Design the sliding arm that carries a robot's kicker plate 14 mm forward and back. Heights are from the floor, y from the robot's upright axis, front at −y, arm home. Millimetres.

- Guide, y −20.8 to 8.4, PC-ABS: a channel 8.08 wide with its floor 18.15 up, roofed 20.5 up by lips with a 4.9 gap between them. Its deck is 21.6 up. In front its floor runs on to y −27.4 as a nose 15.2 wide.
- Rod: eye of 2.12 bore at y −8.5, from 21.7 to 23.5 up, dropped on from above. A keel over it, 23.6 up from y −22.2 to −9.6, then keeps it down.
- Plate: bears at y −25, with two 3.5 bosses, 0.8 long, at x ±5.3, 22.3 up; 1.7 screws from behind. The bosses' distance varies a little.
- Front window: 16.5 wide, 16.9 to 26.2 up.
- A gearbox behind begins at y 8.7.

The rod pushes with 2 N. A finger may push with 20 N on the plate's foot, 2.4 up. No grease. 20,000 a year.

It slides dry on PC-ABS, so I choose acetal, moulded.

The section is a T lying on its flange: the flange, 7.8 × 2.15 mm, runs under the lips, and the 4.6 mm web rises between them. The tail reaches y = 8, just short of the gearbox. With the arm fully out, 14.8 mm of it is still in the guide.

A finger at the plate's foot bends the arm most: 20 N × 17.3 mm = 346 N mm, over 10.4 mm³, is 33 MPa, about half of what acetal bears. That holds for the plain section only: where the web's top and sides meet the carrier's back, sharp corners can more than double the stress, past what acetal bears. So they have a radius of 1 mm, which leaves about 1.4 × 33 = 46 MPa and stays clear of the screws' heads.

In front a carrier, 16 × 6.6 × 2.4 mm, fits the window. One seat is round and places the plate. The other is 0.4 mm longer than wide, so that the bosses' scatter doesn't jam them.

The rod turns on a 2 mm pin moulded on the web, with a 0.45 mm bevel at its tip to find the eye.

The part in build123d (millimetres):

```python
"""Kicker slider. The pale arm behind the plate: a T section with a carrier in front and a pin for the rod."""

import math
from build123d import *

CLEAR_D = 1.95
STROKE, SLIDER_Z, SLIDER_H, SLIDER_W = 14, 18.2, 3.4, 4.6
FLANGE_W, FLANGE_T, SLIDER_TAIL = 7.8, 2.15, 8
CARRIER_Y, CARRIER_T, CARRIER_ZS, CARRIER_SCREW = -25, 2.4, (19, 25.6), (5.3, 22.3)
PLATE_BOSS_D = 3.5
PLATE_PILOT = 0.8
EYE_LEAD = 0.45
PILOT_SLOT = 0.4  # one of the carrier's two seats is so much longer than wide, for the scatter of the bosses' distance
CARRIER_ROOT_R = 1  # inside corners between web and carrier, where a push on the plate's foot pulls hardest
CRANK_R, ROD_L, ROD_Z, ROD_T, KICK_PIN_D = STROKE / 2, 15.5, 21.7, 1.8, 2
DECK_TOP = SLIDER_Z + SLIDER_H
WRIST_Y = CRANK_R - ROD_L
UP = (Align.CENTER, Align.CENTER, Align.MIN)


def tan(degrees):
    return math.tan(math.radians(degrees))


def polar(r, bearing):
    return r * math.sin(math.radians(bearing)), -r * math.cos(math.radians(bearing))


def radial(bearing, r=0, z=0):
    """An upright plane that faces outward at a bearing: x across, y up."""
    return Plane((*polar(r, bearing), z), (*polar(1, bearing + 90), 0), (*polar(1, bearing), 0))


def post(places, start, end, d, draft=0.0, mode=Mode.ADD, on=Plane.XY):
    """Round posts or holes from level start to level end; d is the size at the end, and the start is wider by the draft."""
    wide = d + 2 * abs(end - start) * tan(draft)
    low, high = (wide, d) if end > start else (d, wide)
    with Locations(*[on.location * Pos(x, y, min(start, end)) for x, y in places]):
        if draft:
            Cone(low / 2, high / 2, abs(end - start), align=UP, mode=mode)
        else:
            Cylinder(d / 2, abs(end - start), align=UP, mode=mode)


def block(xs, ys, start, end, draft=0.0, mode=Mode.ADD, on=Plane.XY):
    """A rectangular rib or pocket from level start to level end; xs and ys hold at the start, and it narrows by the draft."""
    with BuildSketch(on.offset(start), mode=Mode.PRIVATE) as outline:
        with Locations((sum(xs) / 2, sum(ys) / 2)):
            Rectangle(abs(xs[1] - xs[0]), abs(ys[1] - ys[0]))
    extrude(outline.sketch, abs(end - start), dir=on.z_dir * (1 if end > start else -1), taper=draft, mode=mode)


def both(place):
    return [place, (-place[0], place[1])]


reach, pin_top = CARRIER_SCREW[0] + 2.7, ROD_Z + ROD_T
with BuildPart() as slider:
    block((-SLIDER_W / 2, SLIDER_W / 2), (CARRIER_Y, SLIDER_TAIL), SLIDER_Z, DECK_TOP)
    block((-FLANGE_W / 2, FLANGE_W / 2), (CARRIER_Y, SLIDER_TAIL), SLIDER_Z, SLIDER_Z + FLANGE_T)
    chamfer(slider.edges().filter_by(Axis.Z).group_by(Axis.Y)[-1].filter_by(lambda e: abs(e.center().X) > SLIDER_W / 2 + 0.1), 0.6)
    # the carrier's wings ride well above the guide's nose
    block((-reach, reach), CARRIER_ZS, -CARRIER_Y - CARRIER_T, -CARRIER_Y, on=radial(0))
    # the web's top and sides run into the carrier's back with a radius
    at_back = slider.edges().filter_by(lambda e: abs(e.center().Y - CARRIER_Y - CARRIER_T) < 0.01)
    fillet(at_back.filter_by(lambda e: abs(e.center().X) < SLIDER_W / 2 + 0.01 and e.center().Z < DECK_TOP + 0.01), CARRIER_ROOT_R)
    # a round seat places the plate, and a slotted one keeps it level
    placing, levelling = both(CARRIER_SCREW)
    for d, depth, draft in ((CLEAR_D, CARRIER_T, 0), (PLATE_BOSS_D + 0.06, PLATE_PILOT, 0), (PLATE_BOSS_D + 0.46, 0.2, 45)):
        with BuildSketch(radial(0, -CARRIER_Y)):
            with Locations(placing):
                Circle(d / 2)
            with Locations(levelling):
                SlotCenterToCenter(PILOT_SLOT, d)
        extrude(amount=-depth, taper=draft, mode=Mode.SUBTRACT)
    post([(0, WRIST_Y)], DECK_TOP, pin_top - EYE_LEAD, KICK_PIN_D)
    post([(0, WRIST_Y)], pin_top - EYE_LEAD, pin_top, KICK_PIN_D - 2 * EYE_LEAD, 45)

result = slider.part
```
